- Four of these hang a stepper motor's mounting plate under a pump's deck.
- Datum: the mounting plate's upper face, z = 0. The deck's lower face is at z = 64. Both have 4.5 mm holes on an 82 mm square.
- M4 screws enter 7 mm from below and 6 mm from above.
- The motor pulls down with up to 595 N, shared by the four.
- The motor gives off 3 W. Its heat should not reach the pump, since it changes the resist's viscosity.
- Inside a closed, dry box at 15 to 35 °C.
- 2,400 a year.

Heat decides the material. Four stainless posts of 8 mm pass 201 mm² x 16 W/(m K) / 64 mm = 0.05 W for each kelvin between motor and pump. Aluminium ones would pass about ten times as much. At 2,400 a year, free-cutting 303 bar keeps the turning quick.

Strength is no issue: each post carries 149 N, which is 17 MPa in an M4 screw. The 8 mm diameter leaves a flat ring of 2 mm round each thread to stand on.

Both ends are tapped M4, 9 mm deep, so neither screw bottoms. The two ends are alike and the post can go in either way up. The 64 mm length should be held closely within a set of four, because unequal posts would tilt the motor.

The model, in FreeCAD:

```python
"""Post."""

from math import radians, tan
import FreeCAD as App
import Part
from FreeCAD import Vector

BOX_H = 120
PLATE_T = 6
POST_TAP = 9
COARSE = {2.5: 0.45, 3: 0.5, 4: 0.7, 5: 0.8}
POST_D = 8
MOTOR_Z = 45
MOUNT_T = 5
POST_L = BOX_H - PLATE_T - MOTOR_Z - MOUNT_T


def rod(d, z0, z1):
    return Part.makeCylinder(d / 2, z1 - z0, Vector(0, 0, z0))


def cone(d0, z0, d1, z1):
    return Part.makeCone(d0 / 2, d1 / 2, z1 - z0, Vector(0, 0, z0))


def drilled(d, depth):
    """A blind hole with its point, down from the origin."""
    point = cone(0, -depth - d / 2 / tan(radians(59)), d, -depth)
    return rod(d, -depth, 0).fuse(point)


def tapped(d, depth, pitch=None):
    pitch = pitch or COARSE[d]
    return rod(d, -depth, 0).fuse(drilled(d - pitch, depth + 2 * pitch))


hole = tapped(4, POST_TAP)
post = rod(POST_D, 0, POST_L)
post = post.cut(hole.rotated(Vector(0, 0, 0), Vector(1, 0, 0), 180))
post = post.cut(hole.translated(Vector(0, 0, POST_L)))

result = post.removeSplitter()
Part.show(result)
```
